Fingers must not reach a pond skimmer's fan from its outlet side, below the blades. We need a guard for that place, 50 a year.

It lies on an aluminium bearing carrier's flange, which is 104 across, with 5.5 mm holes at radius 45, at 45° and every 90°. A cap 40 across stands up from the middle of that flange. Around everything is a duct of 220 bore. The turning blades stay at least 14 above the flange.

About 5 litres a second flow down through the guard, always under fresh water. Design for people over 14, for whom ISO 13857 asks 10 mm to the hazard behind slots up to 6 wide.

A flat disc does the whole job, so I laser-cut it from 5052 sheet, tumble it and anodise it. Aluminium also suits the carrier it lies on.

The disc is 4 thick, which leaves at least 10 mm between its upper face and the blades. At 218 across it leaves 1 mm to the duct, too little for a finger. A 41 mm bore passes the carrier's cap, and four 5.5 mm holes match the flange.

The slots are 6 wide, the most that the distance allows. They lie in five rings from radius 62 to 102, all outside the flange, with 4 mm bars between the rings. Each ring is cut into six sectors by bridges 6 wide. The open area is about 0.014 m², so 5 l/s pass at roughly 0.35 m/s.

CAD program (build123d, mm):

```python
"""Outlet guard."""

import math
from collections import namedtuple
from build123d import *

CLEAR = {3: 3.4, 4: 4.5, 5: 5.5, 6: 6.6}
GUARD_SLOT = 6
GUARD_SECTORS = 6
OUTLET_D, OUTLET_T, OUTLET_BORE, OUTLET_RINGS = 218, 4, 41, range(62, 103, 10)  # guard under the fan
Carrier = namedtuple("Carrier", "d flange_d flange_at screw screw_r")
TOP = Carrier(78, 104, -10, 5, 45)


def polar(r, angle, z=0.0):
    return Vector(r * math.cos(math.radians(angle)), r * math.sin(math.radians(angle)), z)


def evenly(count, start=0.0):
    return [start + k * 360 / count for k in range(count)]


def guard_slot(r):
    """One sector's slot in a ring of that radius."""
    bridge = math.degrees(GUARD_SLOT / r)
    with BuildSketch() as sketch:
        SlotArc(Edge.make_circle(r, start_angle=bridge, end_angle=360 / GUARD_SECTORS - bridge), GUARD_SLOT)
    return sketch.sketch


def grille(d, rings):
    """A disc whose slots keep out fingers."""
    with BuildSketch() as sketch:
        Circle(d / 2)
        with PolarLocations(0, GUARD_SECTORS):
            add([guard_slot(r) for r in rings], mode=Mode.SUBTRACT)
    return sketch.sketch


def carrier_holes(carrier):
    return [Pos(polar(carrier.screw_r, angle, carrier.flange_at)) for angle in evenly(4, 45)]


with BuildPart() as guard:
    extrude(grille(OUTLET_D, OUTLET_RINGS), amount=OUTLET_T)
    Hole(OUTLET_BORE / 2)
    with Locations(*carrier_holes(TOP)):
        Hole(CLEAR[5] / 2)

result = guard.part
```
